Two rails under a water pan hold a push-in heater. They need a piece that joins their ends and stops the heater. Datum: the middle of the pan floor's underside; x runs in the direction of the push, z up.

Each rail ends in an upright tab whose face is at x = 143.8. The tabs cover y = 36 to 49 on either side, from z = -21 to -10.4, with a 3.3 hole at y = ±43, z = -15.5. Behind each tab the rail's upright web, its outer face at y = ±49, leads back to the pan: its top edge climbs straight from z = -10.4 at x = 142 to z = -1.6 at x = 95, where the rail's flange on the floor ends.

The heater's top plate is 95 wide and 3 thick, with its upper face 0.4 below the floor. It must stop before x = 110, as the floor curves up from a radius of 115. Allow for a 20 N push by hand.

A lid sweeps a radius of 195 about a point 79 above the datum. Flame and steam are near. Quantity: 3,000 a year.

The tabs are low and far out, while the heater has to stop high up and 34 mm further in. One bent strip covers both: an upright across the tabs, and a hood that runs back from its top under the pan.

The upright is 98 mm wide, as wide as the rails, and ends level with the tabs at z = -21. Two 3.3 mm holes take 3.2 mm blind rivets; prying over the lower edge loads each with 20 x 20 / (2 x 5.5) = 36 N.

The hood is 42 mm long beyond the bend and rises at 10 degrees. Its rear edge arrives at x = 101, between 0.4 and 1.5 mm below the floor, where it catches the heater's plate. It widens to 128 mm, with cropped corners.

The material is 1.2 mm stainless 304, laser cut and bent once with a 1.2 mm inside radius. The lowest corner lies 12 mm inside the lid's sweep.

The part in FreeCAD (millimetres):

```python
"""Slide stop."""

from math import cos, radians, sin, tan

import FreeCAD as App
import Part
from FreeCAD import Vector

SLIDE_W = 98
SLIDE_H = 21
SLIDE_FRONT = 145
STOP_T = 1.2
STOP_BEND_R = 1.2
HOOD_W, HOOD_L, HOOD_SLOPE, HOOD_DROP, HOOD_CROP = 128, 42, 10, 8, 7
RIVET_HOLE = 3.3
RIVET_Y = 43
RIVET_Z = -15.5

HOOD_SETBACK = (STOP_T + STOP_BEND_R) * tan(radians(90 - HOOD_SLOPE) / 2)  # from the sharp corner to the bend's ends
slope = radians(HOOD_SLOPE)
HOOD = App.Placement(
    Vector(SLIDE_FRONT - HOOD_SETBACK * cos(slope), 0, -HOOD_DROP + HOOD_SETBACK * sin(slope)),
    App.Rotation(Vector(0, 1, 0), HOOD_SLOPE),
)


def hood_outline():
    """Corners of the stop's sloping hood; x is 0 at the end of the bend and negative back under the pan."""
    half = [(0, SLIDE_W / 2), (-HOOD_CROP, HOOD_W / 2), (HOOD_CROP - HOOD_L, HOOD_W / 2), (-HOOD_L, SLIDE_W / 2)]
    return half + [(x, -y) for x, y in half[::-1]]


def hood_point(x, depth):
    """A point of the hood's section, in the XZ plane."""
    return HOOD.multVec(Vector(x, 0, -depth))


def bend_middle(radius):
    """The point halfway round the bend, in the XZ plane."""
    angle = radians(90 - HOOD_SLOPE) / 2
    return Vector(SLIDE_FRONT - STOP_T - STOP_BEND_R + radius * cos(angle), 0, bend_z + radius * sin(angle))


bend_z = -HOOD_DROP - HOOD_SETBACK
outer_foot = Vector(SLIDE_FRONT, 0, -SLIDE_H)
outer_bend = Vector(SLIDE_FRONT, 0, bend_z)
inner_bend = Vector(SLIDE_FRONT - STOP_T, 0, bend_z)
inner_foot = Vector(SLIDE_FRONT - STOP_T, 0, -SLIDE_H)
section = Part.Wire([
    Part.LineSegment(outer_foot, outer_bend).toShape(),
    Part.Arc(outer_bend, bend_middle(STOP_BEND_R + STOP_T), hood_point(0, 0)).toShape(),
    Part.LineSegment(hood_point(0, 0), hood_point(-HOOD_CROP, 0)).toShape(),
    Part.LineSegment(hood_point(-HOOD_CROP, 0), hood_point(-HOOD_CROP, STOP_T)).toShape(),
    Part.LineSegment(hood_point(-HOOD_CROP, STOP_T), hood_point(0, STOP_T)).toShape(),
    Part.Arc(hood_point(0, STOP_T), bend_middle(STOP_BEND_R), inner_bend).toShape(),
    Part.LineSegment(inner_bend, inner_foot).toShape(),
    Part.LineSegment(inner_foot, outer_foot).toShape(),
])
section.translate(Vector(0, -SLIDE_W / 2, 0))
stop = Part.Face(section).extrude(Vector(0, SLIDE_W, 0))

corners = [Vector(x, y, 0) for x, y in hood_outline()]
hood = Part.Face(Part.makePolygon(corners + corners[:1])).extrude(Vector(0, 0, -STOP_T))
hood.Placement = HOOD

rivet_holes = [
    Part.makeCylinder(RIVET_HOLE / 2, STOP_T, Vector(SLIDE_FRONT - STOP_T, y, RIVET_Z), Vector(1, 0, 0))
    for y in (-RIVET_Y, RIVET_Y)
]

result = stop.fuse(hood).cut(rivet_holes).removeSplitter()
Part.show(result)
```
